This cover hides the neck mechanism of an indoor humanoid robot, between the torso and the head. It stands on a flat deck and is held by two M3 screws into threads 54 mm to each side of the neck's vertical axis and 14 mm behind it. The deck is only 56 mm wide, but for an ear round each thread that ends 60 mm from the axis. The mechanism turns 70 degrees each way, within a radius of 33 mm, up to 130 mm above the deck. Two 3 mm cables run down 34 to 38 mm ahead of the axis. The torso's outer shells are fitted later and leave a collar opening about 116 mm wide, some 50 mm above the deck at the sides and behind; in front its edge dips to about 10 mm above the deck, 76 mm ahead of the axis. Nobody should see in past this edge. The cover carries no load beyond a knock. The run is 100 a year.

A closed tube that flares at its foot answers both the narrow neck and the wide collar. At the deck it is 144 mm wide, more than the collar opening, and it reaches 80 mm ahead of the axis, past the opening's front edge, so the gap shows only the sleeve. Toward the head it narrows to 76 mm, which clears the turning parts, and its oval section leaves room for the cables in front.

The wall is 2.2 mm, enough for a cover. Two posts of 10 mm stand inside over the threads, with 2 mm of material under each screw head. They carry the sleeve, since its rim overhangs the deck nearly all round. The screws go in from above through 6.5 mm wells in the flare, before the shells cover them.

The flare and the inner posts would need a tool with a core. At 100 a year, laser-sintered PA12 avoids it. Two shallow upright grooves mark the front. The sleeve is painted.

CAD program (CadQuery, mm):

```python
"""Neck sleeve.

The neck's vertical axis is x = y = 0, the front looks along -y, and the deck lies at z = 586.
"""

import math
import cadquery as cq

NECK_ROWS = [(586, -72, 72, -80, 56, 2.2), (610, -60, 60, -65, 53, 2.1), (638, -49, 49, -51, 48, 2),
             (668, -45, 45, -47, 45, 2), (698, -42, 42, -47, 46, 2), (717, -38, 38, -43, 46, 2)]


def eased(rows, count):
    """So many rows at even steps along the outline."""
    steps = [math.hypot(b[0] - a[0], max(abs(v - u) for u, v in zip(a[1:5], b[1:5]))) for a, b in zip(rows, rows[1:])]
    rates = [[(v - u) / h for u, v in zip(a, b)] for a, b, h in zip(rows, rows[1:], steps)]
    inner = ([2 * p * q / (p + q) if p * q > 0 else 0 for p, q in zip(a, b)] for a, b in zip(rates, rates[1:]))
    slopes, out = [rates[0], *inner, rates[-1]], []
    for i in range(count):
        s, k = i * sum(steps) / (count - 1), 0
        while k < len(steps) - 1 and s > steps[k]:
            s, k = s - steps[k], k + 1
        t, h = s / steps[k], steps[k]
        out.append([(1 + 2 * t) * (1 - t) ** 2 * a + t * (1 - t) ** 2 * h * p + t * t * (3 - 2 * t) * b + t * t * (t - 1) * h * q
                    for a, b, p, q in zip(rows[k], rows[k + 1], slopes[k], slopes[k + 1])])
    return out


def section(z, x0, x1, y0, y1, fullness, count=28):
    """Points at even steps round one row, from the middle of the back."""
    bulge = lambda v: math.copysign(abs(round(v, 9)) ** (2 / fullness), v)
    turns = [k * math.pi / 200 for k in range(401)]
    fine = [((x0 + x1 + (x1 - x0) * bulge(math.sin(t))) / 2, (y0 + y1 + (y1 - y0) * bulge(math.cos(t))) / 2) for t in turns]
    run = [0]
    for a, b in zip(fine, fine[1:]):
        run.append(run[-1] + math.dist(a, b))
    points, i = [], 0
    for k in range(count):
        s = run[-1] * k / count
        while run[i + 1] <= s:
            i += 1
        x, y = (a + (b - a) * (s - run[i]) / (run[i + 1] - run[i]) for a, b in zip(fine[i], fine[i + 1]))
        points.append(cq.Vector(x, y, z))
    return points


def inset(rows, depth, closed):
    """The rows of a surface that lies so deep under this one (above it, if negative)."""
    out = []
    for k, row in enumerate(rows):
        a, b = rows[max(k - 1, 0)], rows[min(k + 1, len(rows) - 1)]
        flare = [(b[i] - a[i]) / (b[0] - a[0]) * (-1) ** i for i in range(1, 5)]
        lift = closed * depth * math.sin(math.atan(max(flare, key=abs))) * min(1, max(map(abs, flare)) ** 2)
        out.append([row[0] + lift, *(row[i] + (lift * f - depth * math.hypot(1, f)) * (-1) ** i for i, f in zip(range(1, 5), flare)), *row[5:]])
    return out


def skin(rows, depth=0, closed=True):
    """The smooth solid through the rows, or the one that lies so deep inside it."""
    ends, rows = (rows[0][0], rows[-1][0]), inset(eased(rows, 2 * len(rows) + 2), depth, closed)
    if depth > 0:  # a room runs out past the open ends
        rows[0][0] = min(rows[0][0], ends[0] - 0.3)
        rows[-1][0] = rows[-1][0] if closed else max(rows[-1][0], ends[1] + 0.3)
    wires = [cq.Wire.assembleEdges([cq.Edge.makeSpline(section(*row), periodic=True, parameters=list(range(29)))]) for row in rows]
    return cq.Workplane(obj=cq.Solid.makeLoft(wires))


CLEAR = 3.4
DECK_Z = 586
FIXINGS = [(x, 14) for x in (-54, 54)]
WALL = 2.2
POST_D = 10
POST_SEAT = 2
FAR = 300


def rods(d, bottom, top):
    """A rod at each fixing, between two heights above the deck."""
    return cq.Workplane("XY", origin=(0, 0, DECK_Z + bottom)).pushPoints(FIXINGS).circle(d / 2).extrude(top - bottom)


# a shell with a post and a screw well at each fixing
room = skin(NECK_ROWS, WALL, closed=False).cut(rods(POST_D, 0, FAR / 2))
sleeve = (
    skin(NECK_ROWS, closed=False)
    .cut(room)
    .cut(rods(CLEAR, -1, POST_SEAT))
    .cut(rods(6.5, POST_SEAT, FAR / 2))
)

# two grooves down the front
grooves = (
    cq.Workplane("XZ")
    .pushPoints([(x, (580 + 632) / 2) for x in (-18, 18)])
    .rect(2, 632 - 580)
    .extrude(FAR)
    .cut(skin(NECK_ROWS, 1.2))
)

result = sleeve.cut(grooves)
```
